The robot's camera head pans on a servo, and that servo needs something to hold it in the chest. 200 a year.

Take the pan axis as x = 0, y = 0, plus y to the rear, and the servo's mid-height as z = 0. The servo is 21.4 mm wide and 45 mm high. Its rear end is flat at y = 30, with two M3 threads at x = 0, z = ±14. The chest's 10 mm aluminium back plate has its front face at y = 81 and can take threads anywhere.

The head's camera cable comes up on the side of minus x, tied to the plate at x = -15, so leave that side open. Screws into the plate are driven from the front, with the servo already on your part.

Above the servo sits a head of less than 1 kg. The servo can stall at 2 N m about the pan axis. The camera's picture should not shake.

The part has to bridge 51 mm from servo to plate and step out to one side, so a strip bent into a Z does it. It is cut by laser, folded twice on the brake and powder coated.

The first leg lies flat on the servo's end and takes its two M3 screws. The web runs back at x = 22. The last leg turns outward along the plate, with two holes for M4 at x = 43. There a driver passes beside the servo, whose case ends at x = 10.7. The side of minus x stays open for the cable.

The strip is 40 mm high, so the web stands on edge under the head's weight. The flat legs are softer, as they twist and bend. Therefore it is 4 mm steel, three times as stiff as aluminium of that thickness. A stalled servo bends a leg with 2 N m, which gives 2,000 / (40 x 4² / 6) = 19 MPa.

The model, in CadQuery:

```python
"""Neck shelf. Here the pan axis stands at x = 0, y = -5, and the servo's mid-height is z = -59.55."""

import cadquery as cq

CLEARANCE = {2: 2.4, 2.5: 2.9, 3: 3.4, 4: 4.5, 5: 5.5, 6: 6.6, 8: 9, 10: 11}
COVER_WALL = 3
CHEST_BACK = 89
NECK_Y = -5
CHEST_PLATE_THICK = 10
SERVO_SIZE = (21.4, 40, 51.1)
SERVO_AXIS = 10
SHELF_THICK = 4
PAN_TOP = -34

PLATE_BACK = CHEST_BACK - COVER_WALL
PLATE_FRONT = PLATE_BACK - CHEST_PLATE_THICK
SERVO_HALF, SERVO_END = SERVO_SIZE[2] / 2, SERVO_SIZE[1] - SERVO_AXIS
PAN_Z = PAN_TOP - SERVO_HALF
SERVO_FACE = NECK_Y + SERVO_END
SHELF_WIDE = 40
WEB_X = (20, 24)


def corners(*points):
    """Selects the upright edges at the given x, y."""
    first, second = [cq.selectors.NearestToPointSelector((x, y, PAN_Z)) for x, y in points]
    return first + second


# a strip bent twice, at an inner radius of one thickness
piece = (
    cq.Workplane("XY", origin=(0, 0, PAN_Z - SHELF_WIDE / 2))
    .polyline([
        (-10, SERVO_FACE),
        (WEB_X[1], SERVO_FACE),
        (WEB_X[1], PLATE_FRONT - SHELF_THICK),
        (52, PLATE_FRONT - SHELF_THICK),
        (52, PLATE_FRONT),
        (WEB_X[0], PLATE_FRONT),
        (WEB_X[0], SERVO_FACE + SHELF_THICK),
        (-10, SERVO_FACE + SHELF_THICK),
    ])
    .close()
    .extrude(SHELF_WIDE)
    .edges(corners((WEB_X[0], SERVO_FACE + SHELF_THICK), (WEB_X[1], PLATE_FRONT - SHELF_THICK)))
    .fillet(SHELF_THICK)
    .edges(corners((WEB_X[1], SERVO_FACE), (WEB_X[0], PLATE_FRONT)))
    .fillet(2 * SHELF_THICK)
)

# shelf bolts, into the chest plate
piece = (
    piece.copyWorkplane(cq.Workplane("XZ", origin=(43, PLATE_FRONT - SHELF_THICK, PAN_Z)))
    .pushPoints([(0, -11), (0, 11)])
    .hole(CLEARANCE[4], SHELF_THICK)
)

# pan screws, into the servo's end
piece = (
    piece.copyWorkplane(cq.Workplane("XZ", origin=(0, SERVO_FACE, PAN_Z)))
    .pushPoints([(0, -14), (0, 14)])
    .hole(CLEARANCE[3], SHELF_THICK)
)

result = piece
```
